Please design the small shaft that takes a belt pulley's torque into the wrist's gear. It turns at up to 5950 rpm with 0.36 N m.

Datum is the outer face of the gear's hub. Inward, the hub has a 10 mm bore 8 mm deep, a keyway for a 3 × 3 × 6 key and an M3 thread at the bottom, on the axis. Outward come a spacer, a bearing, a second spacer and a second bearing, all with 10 mm bore; together they are 14 mm long. The outer bearing's inner ring is 12.9 mm across its shoulder. The pulley's web has an 11 mm bore and lies from 14.8 to 18 mm. A cap with a 7.9 mm spigot, 2 mm long, closes it from outside, held by a long M3 screw into the hub's thread. The parts must end up as one clamped stack. 300 a year.

One long screw has to clamp everything, so the shaft is a tube with a 3.4 mm hole. It is 25.6 mm long.

The shank is 9.99 mm and slides through both bearings into the hub, stopping 0.2 mm short of the bore's floor. That way the force passes through the rings and not through the shaft's end. A collar 0.8 mm thick presses on the outer bearing's inner ring. At 12.5 mm across it stays below that ring's 12.9 mm shoulder.

Beyond the collar the seat is 11.05 mm, a press fit for the pulley's web. It ends 0.2 mm below the web's face, so the cap bears on the pulley. An 8 mm recess takes the cap's spigot.

The keyway is milled 1.8 mm deep, which leaves 1.5 mm above the screw hole. At 0.36 N m the key carries only about 70 N.

Turned 303 stainless needs no plating, which would change the bearing fit.

The part in FreeCAD (millimetres):

```python
"""J5 input shaft, along z, which points outward to the pulley. The brief's datum, the outer face of the gear's hub, lies at z = -3.5."""

import FreeCAD as App
import Part
from FreeCAD import Vector

PLAY = 0.02  # on a sliding fit; the shank takes half of it off its 10 mm
CLEAR = {3: 3.4, 4: 4.5, 5: 5.5, 8: 9}


class FRAME_40:
    shaft = 8
    key = 3
    key_long = 6
    end_m = 3


class HTD3_WRIST:
    hub = 6
    flange = 1
    face = 7
    frame = FRAME_40
    shank = 10
    shank_long = 7.8
    hub_face = -3.5


LID_SPIGOT = 2


class UNIT_J5:
    shoulder = 0.5


class FORK_J5:
    hub = 36.5
    seat = 42


class INPUT_BEARING:  # two, in a fixed flange round this shaft; the outer one stands in that flange's nose, under the belt
    wide = 5


class INPUT_SHAFT:  # the pulley is pressed on its end, and reaches back over the nose
    collar = 12.5
    collar_t = 0.8
    seat = 11
    press = 0.05


def chamfered(points, size):
    """A turned profile (radius, 0, height), anticlockwise, with its square outside corners broken."""
    result = []
    for before, corner, after in zip(points[-1:] + points, points, points[1:] + points[:1]):
        a, b = corner - before, after - corner
        shortest = min(a.Length, b.Length)
        a.normalize()
        b.normalize()
        if corner.x > 0 and a.cross(b).y < -0.99 and shortest > 2.5 * size:
            result += [corner - a * size, corner + b * size]
        else:
            result.append(corner)
    return result


def stepped(outside, inside, size):
    """A turned profile from two lists of (diameter, from, to), both with rising heights."""
    points = [Vector(d / 2, 0, z) for d, a, b in outside for z in (a, b)]
    points += [Vector(d / 2, 0, z) for d, a, b in reversed(inside) for z in (b, a)]
    return chamfered(points, size)


def steps_from(start, steps):
    return [(d, a, b) for (d, b), a in zip(steps, [start, *(b for _, b in steps)])]


def key_outline(frame, level, x):
    straight = (frame.key_long - frame.key) / 2
    r = frame.key / 2
    low, high = level - straight, level + straight
    edges = [
        Part.LineSegment(Vector(x, r, low), Vector(x, r, high)),
        Part.Arc(Vector(x, r, high), Vector(x, 0, high + r), Vector(x, -r, high)),
        Part.LineSegment(Vector(x, -r, high), Vector(x, -r, low)),
        Part.Arc(Vector(x, -r, low), Vector(x, 0, low - r), Vector(x, r, low)),
    ]
    return Part.Face(Part.Wire([edge.toShape() for edge in edges]))


def key_floor(frame, shaft):
    return shaft / 2 - 0.6 * frame.key


def keyway(frame, shaft, level):
    """A DIN 6885 keyway on the +x side of a shaft along z."""
    floor = key_floor(frame, shaft)
    return key_outline(frame, level, floor).extrude(Vector(shaft / 2 - floor, 0, 0))


def turned(profile):
    """Revolves a profile of (radius, 0, height) about z."""
    face = Part.Face(Part.makePolygon(profile + profile[:1]))
    return face.revolve(Vector(0, 0, 0), Vector(0, 0, 1), 360)


INPUT_NOSE_END = FORK_J5.seat + INPUT_BEARING.wide


def teeth_start(form):
    return form.hub + form.flange


def pulley_long(form):
    return teeth_start(form) + form.face


def shank_key_at(form):
    return form.hub_face - form.shank_long / 2


INPUT_COLLAR_AT = INPUT_NOSE_END - FORK_J5.hub
BELL_FLOOR = INPUT_COLLAR_AT + INPUT_SHAFT.collar_t
BELL_TOP = UNIT_J5.shoulder + pulley_long(HTD3_WRIST)


def input_shaft_profile():
    """Its bolt clamps pulley, collar, inner rings and spacers against the gear's hub."""
    form, size, end, top = HTD3_WRIST, INPUT_SHAFT, HTD3_WRIST.hub_face - HTD3_WRIST.shank_long, BELL_TOP - 0.2
    outside = [(form.shank - PLAY / 2, INPUT_COLLAR_AT), (size.collar, BELL_FLOOR), (size.seat + size.press, top)]
    inside = [(CLEAR[form.frame.end_m], top - LID_SPIGOT), (form.frame.shaft, top)]
    return stepped(steps_from(end, outside), steps_from(end, inside), 0.2)


shaft = turned(input_shaft_profile())
shaft = shaft.cut(keyway(HTD3_WRIST.frame, HTD3_WRIST.shank, shank_key_at(HTD3_WRIST)))

result = shaft
Part.show(result)
```
